A horizontal steering chain runs above the wiring of a 48 V robot, and something must catch grease, a broken chain or a dropped spanner. It must insulate and not feed a fire. Origin: the large sprocket's axis, x toward the small one at 734, y to the left, z from the chain's middle. The two spans run from y = ±62 at x = 61 to y = ±35 at x = 684, with pins reaching z = ±8.5 and turnbuckles 15 across. At tray height there is a hub of 56 radius at the origin and a gear of 45 radius at the far end. Three spacers with M4 threads end at z = −11.5, at (217.4, 36.5), (402.6, −10.4) and (593.5, −17.6). Cables come up to z = −18, and a frame tube lies at z = 10.5. Temperature varies by 20 °C either way. We build 100 a year.

Insulating and slow to burn points to flame-retardant polypropylene, PP V0. In 2.5 mm sheet it can be laser-cut and bent hot, so 100 a year need no mould.

The tray hangs from the spacers, with its floor's top against their ends at z = −11.5, 3 mm under the pins. A slack span comes to rest on it instead of sagging into the cables, and the underside at −14 stays 4 mm above them. Each long edge turns up to z = 5.5, 16 mm outside its span, which clears the turnbuckles by 8 mm and keeps a parted chain in.

The tray tapers with the spans, from about 161 to 107 mm wide. It stops 5 mm short of the hub and of the gear.

Polypropylene grows: over the 190 mm between spacers, 20 °C makes 0.6 mm. The 5.5 mm holes give an M4 screw 0.75 mm each way.

The model, in OpenSCAD:

```openscad
// Right chain tray.

$fn = 96;
eps = 0.01;

KINGPIN_X = 400;
KINGPIN_Y = 205;
RAIL_Y = 138;
MODULE = 2.5;
PINION_TEETH = 34;
GEAR_TEETH = 68;
GEAR_CENTRES = MODULE * (PINION_TEETH + GEAR_TEETH) / 2;
MESH_ANGLE = 55;
PINION_X = KINGPIN_X - GEAR_CENTRES * cos(MESH_ANGLE);
PINION_Y = KINGPIN_Y - GEAR_CENTRES * sin(MESH_ANGLE);
CHAIN_PITCH = 12.7;
SMALL_TEETH = 16;
LARGE_TEETH = 32;
CHAIN_Z = 466.5;
CHAIN_TRAY_T = 2.5;
CHAIN_TRAY_R = 3;
CHAIN_TRAY_Z = 455;
CHAIN_TRAY_TOP = 472;
CHAIN_TRAY_SIDE = 16;
CHAIN_TRAY_ENDS = [58, 682];
HANGERS = [[-190, 0], [0, 20], [190, 0]];  // from the rail's middle
HANGER_HOLE = 5.5;

function pitch_radius(teeth) = CHAIN_PITCH / 2 / sin(180 / teeth);

CHAIN_CENTRES = norm([KINGPIN_X + PINION_X, KINGPIN_Y - PINION_Y]);
CHAIN_ANGLE = atan2(PINION_Y - KINGPIN_Y, PINION_X + KINGPIN_X);
CHAIN_WRAP = acos((pitch_radius(LARGE_TEETH) - pitch_radius(SMALL_TEETH)) / CHAIN_CENTRES);
CHAIN_TRAY_BOTTOM = CHAIN_TRAY_Z - CHAIN_TRAY_T - CHAIN_Z;

function arc(centre, r, from, to, steps = 24) =
    [for (i = [0:steps]) let (a = from + (to - from) * i / steps) centre + r * [cos(a), sin(a)]];

// The point at a distance along the outer span.
function along_span(distance) =
    pitch_radius(LARGE_TEETH) * [cos(CHAIN_WRAP), sin(CHAIN_WRAP)]
    + distance * [sin(CHAIN_WRAP), -cos(CHAIN_WRAP)];

// The tray's edge and side, a strip of thickness t bent with the inner radius r.
module bent_section(t, r) {
    top = CHAIN_TRAY_TOP - CHAIN_Z;
    centre = [CHAIN_TRAY_SIDE - r, CHAIN_TRAY_BOTTOM + t + r];
    polygon(concat(
        [[-eps, CHAIN_TRAY_BOTTOM]],
        arc(centre, r + t, -90, 0),
        [[CHAIN_TRAY_SIDE + t, top], [CHAIN_TRAY_SIDE, top]],
        arc(centre, r, 0, -90),
        [[-eps, CHAIN_TRAY_BOTTOM + t]]
    ));
}

module tray_side() {
    rotate([0, 0, CHAIN_WRAP])
        translate([pitch_radius(LARGE_TEETH), 0, 0])
            rotate([90, 0, 0])
                translate([0, 0, CHAIN_TRAY_ENDS[0]])
                    linear_extrude(CHAIN_TRAY_ENDS[1] - CHAIN_TRAY_ENDS[0])
                        bent_section(CHAIN_TRAY_T, CHAIN_TRAY_R);
}

// A slack span comes to rest on it after 3 mm; it keeps grease, a parted chain and a dropped spanner off the wiring.
module left_chain_tray() {
    start = along_span(CHAIN_TRAY_ENDS[0]);
    end = along_span(CHAIN_TRAY_ENDS[1]);
    difference() {
        union() {
            tray_side();
            mirror([0, 1, 0]) tray_side();
            translate([0, 0, CHAIN_TRAY_BOTTOM])
                linear_extrude(CHAIN_TRAY_T)
                    polygon([[start.x, -start.y], [end.x, -end.y], end, start]);
        }
        // with room for the sheet to grow when warm
        rotate([0, 0, -CHAIN_ANGLE])
            for (p = HANGERS)
                translate([KINGPIN_X + p.x, RAIL_Y + p.y - KINGPIN_Y, CHAIN_TRAY_BOTTOM - 1])
                    cylinder(d = HANGER_HOLE, h = CHAIN_TRAY_T + 2);
    }
}

mirror([0, 1, 0]) left_chain_tray();
```
